The motor controller in the nose of a foam-bodied drone needs a firm base, so that it can be prised off its adhesive tape for repair without tearing the foam. The controller is 72 mm wide, 36 mm long and 16 mm high, and weighs 85 g; at 3 g that is 2.5 N. The base lies in a flat foam seat 76 mm wide and 36 mm long, which is shared by the two halves of the fuselage, with 33 mm of height for base and controller together. It goes in before the halves are closed. 600 a year.

The load is tiny; what matters is a hard surface that survives the controller being pulled off. Plywood of 3 mm does that, takes glue well on the foam side and needs no tool beyond a laser program.

The plate measures 75 × 35.5 mm, so it drops into the seat with 0.5 mm at each side, even when the fuselage halves meet slightly out of line. It bridges the seam between them. The corners are rounded to 4 mm.

With the controller on it the stack is 19 mm high, well inside the 33 mm. Two windows of 22 × 18 mm save weight and leave a 12 mm bar in the middle and at least 8 mm round the edge for the tape to hold.

CAD program (FreeCAD, mm):

```python
"""Nose plate."""

import FreeCAD as App
import Part
from FreeCAD import Vector

PLY = 3
NOSE_PLATE_Y = (249, 285)
NOSE_PLATE_HALF = 38
SIDES = (1, -1)


def rounded_box(u0, u1, v0, v1, thickness, radius):
    """A plate standing on z = 0 with rounded upright edges."""
    box = Part.makeBox(u1 - u0, v1 - v0, thickness, Vector(u0, v0, 0))
    upright = [e for e in box.Edges if e.BoundBox.ZLength > thickness / 2]
    return box.makeFillet(radius, upright)


def windows(points, width, height, thickness, radius=3):
    return [
        rounded_box(x - width / 2, x + width / 2, y - height / 2, y + height / 2, thickness, radius)
        for x, y in points
    ]


def nose_plate(thickness):
    plate = rounded_box(0.5 - NOSE_PLATE_HALF, NOSE_PLATE_HALF - 0.5, NOSE_PLATE_Y[0], NOSE_PLATE_Y[1] - 0.5, thickness, 4)
    return plate.cut(windows([(side * 17, sum(NOSE_PLATE_Y) / 2) for side in SIDES], 22, 18, thickness))


thickness = PLY

result = nose_plate(thickness)
Part.show(result)
```
